In a boat's battery, seven cells standing in a row form one group. At each end of the chain, this part gathers the current of the last group and hands it to a braided lead.

- Cells: 21.6 mm across, 22 mm apart, 153.6 mm over the row.
- An insulating film 0.5 mm thick covers the cells' ends. It has a 12 mm hole over the middle of each. The part lies on the film and is laser-welded to every cell through its hole.
- The next conductor, at another voltage, begins 14.75 mm from the row's centre line.
- The braid is welded on near one end of the row.
- Current: 150 A in all, 21 A from each cell. Each cell is already fused at its other end.
- 1,200 a year.

Copper carries the current with little heat, and 0.5 mm is thin enough to weld through to a cell. The strip is 22 mm wide and 151.6 mm long, which leaves 3.75 mm to the next conductor.

Current grows cell by cell toward the braid, where the section of 11 mm² carries all 150 A. The strip's resistance is 0.0175 × 0.15 / 11 = 0.24 mΩ. With the current rising evenly along it, the loss is a third of I²R, about 2 W.

A flat strip would stop on the film, half a millimetre short of the cells. Seven dimples therefore stand 0.5 mm out, each with a flat top of 7 mm for the weld. They are 8 mm across at the foot and so clear the film's 12 mm holes.

The cells have fuses at their other ends, so the strip is left whole, without necks. Blanking and dimpling are press work.

The part in build123d (millimetres):

```python
"""End bus plate, drawn upside down: its back lies on z = 0, and its dimples point up, toward the cells."""

import math
from build123d import *

BASE = (Align.CENTER, Align.CENTER, Align.MIN)
CELL_D = 21.6
CELL_PITCH = 22
CELLS_IN_ROW = 7
ROW_PITCH = 24.5
BUS_T = 0.5
BUS_W = 44
END_BUS_W = 22
INSULATOR_T = 0.5
DIMPLE_TOP = 7
FUSE_SLOT = (11, 13)
FUSE_NECK = 1.5
ROW_LENGTH = CELL_D + (CELLS_IN_ROW - 1) * CELL_PITCH


def cell_spots(rows):
    """The middles of the cells in so many rows, about the middle of these."""
    return [((k - (rows - 1) / 2) * ROW_PITCH, (j - (CELLS_IN_ROW - 1) / 2) * CELL_PITCH) for k in range(rows) for j in range(CELLS_IN_ROW)]


def bus_blank(rows):
    """The flat of a plate for one row of cells, or for two. In the latter a slot leaves each dimple only a neck, toward the other row."""
    (inner, outer), spots = FUSE_SLOT, cell_spots(rows)
    with BuildSketch() as slot:
        with BuildLine():
            gap = math.degrees(math.asin((2 * FUSE_NECK + outer - inner) / (outer + inner)))
            arc = CenterArc((0, 0), (outer + inner) / 4, gap, 360 - 2 * gap)
        SlotArc(arc, (outer - inner) / 2)
    with BuildSketch() as blank:
        RectangleRounded(BUS_W if rows > 1 else END_BUS_W, ROW_LENGTH - 2, 3)
        if rows > 1:
            with Locations(*[Pos(x, y) * Rot(0, 0, 180 * (x > 0)) for x, y in spots]):
                add(slot.sketch, mode=Mode.SUBTRACT)
    return blank.sketch


rows = 1

top = DIMPLE_TOP / 2
with BuildPart() as plate:
    extrude(bus_blank(rows), amount=BUS_T)
    with Locations(*[(*at, BUS_T) for at in cell_spots(rows)]):
        Cone(top + INSULATOR_T, top, INSULATOR_T, align=BASE)
    with Locations(*cell_spots(rows)):
        Cone(top + INSULATOR_T, top, INSULATOR_T, align=BASE, mode=Mode.SUBTRACT)

result = plate.part
```
